Our cryopump travels and is stored standing on its inlet. It needs a cover there that keeps the inside clean and serves as its foot.

The inlet flange is 406.4 mm across, with twelve 25.4 mm holes on a 362 mm circle. Its O-ring stands proud of the face on a mean diameter of 309.5 mm, and the cover must seal on it. We use three M8 bolts in every fourth hole, heads downwards, and the pump stands on those heads.

Behind the face are screw heads 3 mm away at 128 mm radius, and a copper cross 9 mm away at the centre. A user may pump the vessel down with the cover still on, so it must survive a full vacuum without touching them. The pump weighs up to 40 kg and is lifted by two people, cover included. Plan for 300 a year.

The pump's weight goes straight into three bolt heads, so vacuum is the load that sizes this plate. Taken as a disc resting on the O-ring at 154.75 mm radius, a 5 mm plate sees 1.24 × 0.101 × (154.75 / 5)² = 120 MPa. Aluminium 6061-T6 carries that.

It bows in by about 4.5 mm at the centre and 1.2 mm at the screw heads, less than the 9 and 3 mm available.

Aluminium also keeps the plate to 1.6 kg, where stainless of this size would weigh over 3 kg more. The part is flat with one thickness, so it is laser cut from sheet, and the sheet's own face seals on the O-ring.

At 390 mm across it covers all twelve flange holes, which reach out to 193.7 mm radius, and stays 8 mm inside the flange's rim. Three 9 mm holes, 120 degrees apart, take the M8 bolts.

The part in CadQuery (millimetres):

```python
"""Shipping cover."""

import cadquery as cq

CLEAR = {4: 4.5, 5: 5.5, 6: 6.6, 8: 9}
INLET_PCD = 362
SHIP_D, SHIP_T = 390, 5

result = (
    cq.Workplane("XY")
    .circle(SHIP_D / 2)
    .extrude(SHIP_T)
    .faces(">Z")
    .workplane(origin=(0, 0, SHIP_T))
    .polarArray(INLET_PCD / 2, 45, 360, 3)
    .hole(CLEAR[8])
)
```
